Every kilogram of this part hangs at the end of a 3 m robot arm. It joins the arm's last pivot to the drive that turns the gripper, and a levelling rod holds it upright. From the pivot, with x forward, y left and z up: a 52 mm shaft clamps it between shoulders at y = ±48. The rod's 40 mm pin sits at x = 275, z = 270, shouldered at y = 55 and capped at y = −17. The drive's round housing, 196 mm across, meets it from below at x = 250, z = −66, with eight M8 screws and two 10 mm dowels on a 175 mm circle; its 130 mm square motor stands up through the part. Two M8 screws at x = 366, 50 mm apart, carry valves. Cable clamps sit at y = ±111. The load is 180 kg on the drive's axis plus 650 N m of tilt, and the rod pulls or pushes with 8.5 kN. Yearly need: 400.

Low weight and a branched shape point to cast aluminium. A356 is sand-cast on its side and ordered as T6. In iron the same body would weigh over two and a half times as much.

A central web runs from the pivot to the deck, and a tapering horn rises from it to the rod's pin. Pockets thin the web between them. The deck is 44 mm thick and 216 mm across, with a 133 mm window for the motor. Beside the window two strips remain. With the screw holes taken out they are about 32 mm wide each, and the casting's draft leaves them 41.7 mm high, so the 650 N m of tilt bends them with 650,000 / (2 x 32 x 41.7² / 6) = 35 MPa. Broad shoulders lead that load back into the web.

A recess 5 mm deep centres the drive's housing. The dowel holes are 10.1 mm, as they only set its angle and back up the screws. Pivot, pin bore, deck and clamp pads are machined; the rest stays as cast and is painted.

CAD program (FreeCAD, mm):

```python
"""Wrist body."""

import math

import FreeCAD as App
import Part
from FreeCAD import Vector

FRONT_LEVER = Vector(275, 0, 270)    # short side of the upper parallelogram
FLANGE = Vector(250, 0, -202)        # tool face, from the wrist pivot
DRAFT = 1.5
PITCH = {3: 0.5, 4: 0.7, 5: 0.8, 6: 1, 8: 1.25, 10: 1.5, 12: 1.75, 16: 2, 20: 2.5}
X, Y, Z, O = Vector(1, 0, 0), Vector(0, 1, 0), Vector(0, 0, 1), Vector(0, 0, 0)


def polar(r, angle):
    return r * math.cos(math.radians(angle)), r * math.sin(math.radians(angle))


def circle(d, count, start=0):
    return [polar(d / 2, start + 360 * k / count) for k in range(count)]


def pair(w):
    return [(-w / 2, 0), (w / 2, 0)]


CASE_M, CASE_BOLTS = 8, circle(175, 16, 11.25)   # RV-80N size
MOTOR_FRAME, MOTOR_CORNER = 130, 10              # 130 frame
ROD_BEARING_BORE = 40
EYE_R = 46
EYE_LONG = 54
LUG_W = 72
LUG_GAP = 3
LAND_D = 52
UPPER_ROD_Y = 112
CAP_SPIGOT = 10
HORN_Y = UPPER_ROD_Y - (EYE_LONG + LUG_GAP)
WRIST_DECK_Z, WRIST_DECK_T, WRIST_DECK_R, WRIST_LUG_W, WRIST_BORE = -66, 44, 108, 96, 52
WRIST_CUP_D, WRIST_PILOT, WRIST_DOWELS = 196, 5, circle(175, 2, 90)   # the cup is centred in the deck, and two dowels in slip holes set its angle and back up the screws' grip
DECK_BOLTS = [p for k, p in enumerate(CASE_BOLTS) if k % 4 in (0, 3)]   # those under the motor's corners end in the cup
NOSE = Vector(366, 0, WRIST_DECK_Z - WRIST_PILOT)
NOSE_BOLTS = [(0, -25), (0, 25)]


def plane(at, out):
    """The placement at a point that looks along out, square to x; its x runs along the link's x."""
    return App.Placement(at, App.Rotation(X, out.cross(X), out, "ZXY"))


def spots(at, out, pattern):
    return [plane(at, out).multVec(Vector(a, b, 0)) for a, b in pattern]


def outline(corners, inset=0):
    """A closed outline through corners (x, y) or (x, y, radius); to be inset, they run anticlockwise."""
    points, ends, edges = [Vector(c[0], c[1], 0) for c in corners], [], []
    for k, p in enumerate(points):
        a, b = (points[k - 1] - p).normalize(), (points[(k + 1) % len(points)] - p).normalize()
        r, half = corners[k][2] if len(corners[k]) > 2 else 0, a.getAngle(b) / 2
        middle = (a + b).normalize()
        if inset:
            side = 1 if b.cross(a).z > 0 else -1   # -1 in a hollow corner
            p = p + middle * (side * inset / math.sin(half))
            r = r - side * inset if r else 0
        ends.append((p + a * (r / math.tan(half)), p + middle * (r / math.sin(half) - r), p + b * (r / math.tan(half))) if r else (p,))
    for here, there in zip(ends, ends[1:] + ends[:1]):
        if len(here) == 3:
            edges.append(Part.Arc(*here).toShape())
        edges.append(Part.LineSegment(here[-1], there[0]).toShape())
    return Part.Wire(edges)


def belt(wheels, inset=0):
    """The outline that a belt takes anticlockwise round circles (x, y, radius); a negative radius is a hollow."""
    wheels = [(x, y, r - inset) for x, y, r in wheels]
    normals, edges = [], []
    for (x0, y0, r0), (x1, y1, r1) in zip(wheels, wheels[1:] + wheels[:1]):
        normals.append(math.degrees(math.atan2(y1 - y0, x1 - x0) - math.acos((r0 - r1) / math.hypot(x1 - x0, y1 - y0))))

    def on(wheel, angle):
        x, y = polar(wheel[2], angle)
        return Vector(wheel[0] + x, wheel[1] + y, 0)

    for k, wheel in enumerate(wheels):
        a, b = normals[k - 1], normals[k]
        turn = (b - a) % 360 if wheel[2] > 0 else -((a - b) % 360)
        edges += [Part.Arc(on(wheel, a), on(wheel, a + turn / 2), on(wheel, b)).toShape(),
                  Part.LineSegment(on(wheel, b), on(wheels[(k + 1) % len(wheels)], b)).toShape()]
    return Part.Wire(edges)


def turned(profile, at=O, axis=Z):
    """A profile of (radius, height[, fillet]) revolved about an axis."""
    face = Part.Face(outline(profile)).rotated(O, X, 90)
    return face.revolve(O, Z, 360).transformed(plane(at, axis).toMatrix())


def oblong(w, h, r=0):
    return [(-w / 2, -h / 2, r), (w / 2, -h / 2, r), (w / 2, h / 2, r), (-w / 2, h / 2, r)]


def prism(wire, h0, h1, at=O, axis=Z):
    body = Part.Face(wire).extrude(Z * (h1 - h0)).translated(Z * h0)
    return body.transformed(plane(at, axis).toMatrix())


def lean(height):
    return abs(height) * math.tan(math.radians(DRAFT))


def boss(r, h0, h1, mid, at=O, axis=Y, edge=4):
    """A cast round boss with draft both ways from the parting at mid."""
    waist = [(r, mid)] if h0 < mid < h1 else []
    return turned([(0, h0), (r - lean(h0 - mid), h0, edge), *waist, (r - lean(h1 - mid), h1, edge), (0, h1)], at, axis)


def pad(draw, points, at, out, high, edge=3, taper=2):
    """A cast pad or pocket: the outline (drawn by outline or belt) at a point, drawn along out (against it if high is negative) with draft, its far edges rounded."""
    far = draw(points, abs(high) * math.tan(math.radians(taper))).translated(Z * high)
    body = Part.makeLoft([draw(points), far], True, True)
    if edge:
        body = body.makeFillet(edge, [e for e in body.Edges if abs(e.CenterOfMass.z - high) < 0.001])
    return body.transformed(plane(at, out).toMatrix())


def side_pad(draw, points, y0, y1, edge=3, taper=DRAFT):
    """The same for an outline in x and z, drawn from y0 to y1."""
    return pad(draw, points, Y * y0, -Y, y0 - y1, edge, taper)


def slab(draw, points, y0, y1, mid, edge=5):
    """A cast plate with an outline in x and z, with draft both ways from the parting at mid."""
    return side_pad(draw, points, mid, y0, edge).fuse(side_pad(draw, points, mid, y1, edge))


def evenly(rows, count):
    """Rows at even steps, on curves that pass through the given ones and never overshoot them."""
    steps = [b[0] - a[0] for a, b in zip(rows, rows[1:])]
    rates = [[(v - u) / h for u, v in zip(a, b)] for a, b, h in zip(rows, rows[1:], steps)]
    slopes = [rates[0], *([2 * p * q / (p + q) if p * q > 0 else 0 for p, q in zip(a, b)] for a, b in zip(rates, rates[1:])), rates[-1]]
    out = []
    for i in range(count):
        s, k = i * sum(steps) / (count - 1), 0
        while k < len(steps) - 1 and s > steps[k]:
            s, k = s - steps[k], k + 1
        t, h = s / steps[k], steps[k]
        out.append([(1 + 2 * t) * (1 - t) ** 2 * a + t * (1 - t) ** 2 * h * p + t * t * (3 - 2 * t) * b + t * t * (t - 1) * h * q
                    for a, b, p, q in zip(rows[k], rows[k + 1], slopes[k], slopes[k + 1])])
    return out


def round_section(a0, a1, y0, y1, r, mid):
    """A box section with round corners and draft from the parting."""
    low, high = 1.4 * lean(y0 - mid), 1.4 * lean(y1 - mid)
    return [(a1, mid), (a1 - high, y1, r), (a0 + high, y1, r), (a0, mid), (a0 + low, y0, r), (a1 - low, y0, r)]


def beam(rows, mid, count=24):
    """A limb lofted along z through its rows."""
    sections = [outline(round_section(*row[1:], mid)).translated(Z * row[0]) for row in evenly(rows, count)]
    return Part.makeLoft(sections, True, False, False, 8)


LEAD_IN, MILL_R = 0.8, 10


def flat_corners(w, h, c):
    w, h = w / 2, h / 2
    if not c:
        return [(w, -h), (w, h), (-w, h), (-w, -h)]
    return [(w, c - h), (w, h - c), (w - c, h), (c - w, h), (-w, h - c), (-w, c - h), (c - w, -h), (w - c, -h)]


def flat(at, out, w, h, high, corner=0):
    """The room that a milled flat takes."""
    return prism(outline([(*p, MILL_R) for p in flat_corners(w, h, corner)]), 0, high, at, out)


def seat(at, out, d, high, mouth=0):
    """The room that a turned seat or a bore takes, with a lead-in at its mouth."""
    r = d / 2
    lead = [(r, mouth - LEAD_IN), (r + LEAD_IN + 0.2, mouth + 0.2), (0, mouth + 0.2)] if mouth else [(r, high), (0, high)]
    return turned([(0, 0), (r, 0), *lead], at, out)


def holes(at, out, pattern, d, depth, kind):
    """The room that tapped or reamed holes take."""
    if kind == "tapped":
        core, end, angle = round(d - PITCH[d] + 0.001, 1) / 2, depth + 3 * PITCH[d], 20
    else:
        core, end, angle = (d - 0.2) / 2, depth + 2, 31
    point = core * math.tan(math.radians(angle))
    profile = [(0, -end - point), (core, -end), (core, -depth), (d / 2, -depth), (d / 2, 0.5), (0, 0.5)]
    return [turned(profile, p, out) for p in spots(at, out, pattern)]


CLAMP_BOLT_W = 56


def clamp_pad(at, out, deep, stock=3):
    w, h = 80 + 2 * lean(deep), 32 + 2 * lean(deep)
    return pad(outline, oblong(w, h, 9), at - out * deep, out, deep + stock, 2)


def clamp_cuts(at, out):
    return [flat(at, out, 86, 40, 5), *holes(at, out, pair(CLAMP_BOLT_W), 6, 12, "tapped")]


def lug(at, y0, mid):
    return boss(EYE_R, y0 - 3, y0 + LUG_W + 3, mid, at)


def lug_cuts(at, face, way):
    """A lug that carries a rod's pin; way points from its face toward the rod."""
    out, back = Y * way, at + Y * (face - way * LUG_W)
    return [
        seat(at + Y * face, out, 2 * EYE_R + 6, 6),                                # lug face
        seat(back, out, ROD_BEARING_BORE, LUG_W, LUG_W),                           # pin bore
        seat(back, -out, 2 * EYE_R + 6, 6),                                        # lug back
        seat(back + out * (CAP_SPIGOT + 1), -out, LAND_D + 1, CAP_SPIGOT + 1)]     # cap recess


HORN_ROWS = [(-40, 10, 168, -42, 42, 8), (20, -10, 168, -42, 43, 8), (70, 30, 172, -38, 44, 8), (105, 76, 180, -32, 45, 8), (150, 136, 212, -22, 46, 8), (215, 208, 272, -13, 47, 8), (262, 250, 300, -11, 48, 8)]
WRIST_DECK = Vector(FLANGE.x, 0, WRIST_DECK_Z)
WRIST_PAD_Y = WRIST_DECK_R + 3
WRIST_PADS = [(WRIST_DECK + out * WRIST_PAD_Y + Z * 13, out) for out in (Y, -Y)]   # for the hose clamp and the cable plate


def wrist_deck():
    """Broad shoulders lead the load past the motor's window into the web."""
    low, top = NOSE.z - 5, WRIST_DECK_Z + WRIST_DECK_T
    deck = prism(belt([(0, 0, WRIST_DECK_R), (-62, 74, 30), (-126, 24, 14), (-126, -24, 14), (-62, -74, 30)]), -20, 70, WRIST_DECK)
    nose = prism(outline([(300, -48), (NOSE.x + 16, -44, 10), (NOSE.x + 18, 0), (NOSE.x + 16, 44, 10), (300, 48)]), WRIST_DECK_Z - 20, WRIST_DECK_Z + 70)
    side = [(110, WRIST_DECK_Z + 6), (148, low, 10), (410, low), (410, top - 12), (310, top - 10, 60), (240, top, 60), (110, top)]
    return deck.fuse(nose).removeSplitter().common(slab(outline, side, -120, 120, 0, 0))


def wrist_body_skin():
    skin = slab(belt, [(0, 0, 60), (168, -50, 12), (166, 30, 12)], -46, 46, 0, 6)
    skin = skin.fuse(beam(HORN_ROWS, 0, count=14))
    skin = skin.fuse(boss(52, -WRIST_LUG_W / 2 - 3, WRIST_LUG_W / 2 + 3, 0))
    skin = skin.fuse([lug(FRONT_LEVER, HORN_Y - LUG_W, 0), *(clamp_pad(at, out, 20) for at, out in WRIST_PADS)])
    recess = [(74, -33, 14), (142, -33, 14), (150, 118, 14), (74, 64, 14)]
    skin = skin.cut([side_pad(belt, recess, 50, 18, 5, 4), side_pad(belt, recess, -50, -2, 5, 3)])
    return skin.fuse(wrist_deck()).removeSplitter()


WRIST_BODY_CUTS = [
    # pivot faces
    seat(Y * (WRIST_LUG_W / 2), Y, 112, 4), seat(Y * (-WRIST_LUG_W / 2), -Y, 112, 4),
    # shaft bore
    seat(Y * (-WRIST_LUG_W / 2 - 4), Y, WRIST_BORE, WRIST_LUG_W + 4, WRIST_LUG_W + 4),
    *lug_cuts(FRONT_LEVER, HORN_Y, 1), *(cut for at, out in WRIST_PADS for cut in clamp_cuts(at, out)),
    # deck face
    flat(Vector(FLANGE.x + 8, 0, NOSE.z), -Z, 280, 240, 7),
    # cup pilot
    seat(WRIST_DECK, -Z, WRIST_CUP_D, WRIST_PILOT, WRIST_PILOT),
    # motor window
    flat(WRIST_DECK + Z * (WRIST_DECK_T + 1), -Z, MOTOR_FRAME + 3, MOTOR_FRAME + 3, WRIST_DECK_T + 1, MOTOR_CORNER),
    # drive screws
    *holes(WRIST_DECK, -Z, DECK_BOLTS, CASE_M, 26, "tapped"),
    # drive dowels
    *holes(WRIST_DECK, -Z, WRIST_DOWELS, 10.1, 11, "reamed"),
    # valve bracket screws
    *holes(NOSE, -Z, NOSE_BOLTS, 8, 18, "tapped")]

result = wrist_body_skin().cut(WRIST_BODY_CUTS)
Part.show(result)
```
